Background: the wall of a 250 µL flow reactor, in which a loose magnet stirs the liquid.

- Floor: a glass disc, 20 mm across, to be bonded on tight. Heights count from its top.
- Top: a soft silicone cap with a 9 mm plug closes the chamber. The plug's end sits at 4.3 mm and its shoulder at 11.3 mm, with a sponge ring between shoulder and body that should be 1 mm thick when closed. The cap's hollow adds 29 µL.
- Stir bar: 2 mm thick, 5 mm long, lying on the glass. It may run up to 0.9 mm off centre and must not touch wall or tubes.
- Three feed tubes, 1.6 mm outside, come level from right, rear and left, and must seal at 0.5 bar without fittings. They are pushed in by hand.
- The stirring must be visible from the front.
- Posts leave a circle of 26 mm free.
- 20 a year, no hard tooling.

Tubes that seal without fittings call for a wall that grips them, and the view calls for a clear one. So this is clear two-part silicone, poured in a hand mould, which 20 a year can carry.

The bore is 8 mm: 216 µL below the plug, 245 µL with the cap's hollow, and 1.5 mm free at each end of a centred bar. It also squeezes the 9 mm plug by up to 0.5 mm all round over 6 mm of height. The body is 10.3 mm high, which leaves 1 mm for the ring.

Each port is 1.3 mm across and 5 mm deep, then steps to a 0.8 mm throat on which the tube stops. The axis lies 3.2 mm up, so even a tube forced further in passes 0.4 mm over the bar. A coned mouth, 2.2 mm wide, helps the tube to start. Outside, the 20 mm foot matches the glass, and the wall draws in to a flat top 15.6 mm across. Short stepped pins in the mould form the ports.

The part in build123d (millimetres):

```python
"""Dome body."""

from build123d import *

FLOOR_D = 20
BODY_TOP_D, BODY_H, BODY_ROUND = 17, 10.3, 1
BODY_FOOT_H = 2.8
CHAMBER_D = 8
PORT_D, PORT_DEPTH, PORT_THROAT = 1.3, 5, 0.8  # grips 1/16 in capillary, which stops on the step to the throat
MOUTH_D, MOUTH_ANGLE = 2.2, 70  # the lead-in of each port
PORT_H = 3.2  # over the glass: even a tube forced past its step passes over the bar
PORT_ANGLES = (0, 90, 180)
LEAD_IN = 0.3

with BuildPart() as body:
    with BuildSketch(Plane.XZ) as section:
        with BuildLine():
            wall = Polyline((BODY_TOP_D / 2, BODY_H), (CHAMBER_D / 2 + LEAD_IN, BODY_H), (CHAMBER_D / 2, BODY_H - LEAD_IN),
                            (CHAMBER_D / 2, 0), (FLOOR_D / 2, 0), (FLOOR_D / 2, BODY_FOOT_H))
            TangentArc(wall @ 1, wall @ 0, tangent=(0, 1))
        make_face()
        fillet(section.vertices().group_by(Axis.Y)[-1].sort_by(Axis.X)[-1], BODY_ROUND)
    revolve(axis=Axis.Z)
    with PolarLocations(FLOOR_D / 2, len(PORT_ANGLES), PORT_ANGLES[0], PORT_ANGLES[-1], endpoint=True), Locations(Location((0, 0, PORT_H), (0, 90, 0))):
        CounterSinkHole(PORT_D / 2, MOUTH_D / 2, PORT_DEPTH, MOUTH_ANGLE)
        Hole(PORT_THROAT / 2, FLOOR_D / 2)

result = body.part
```
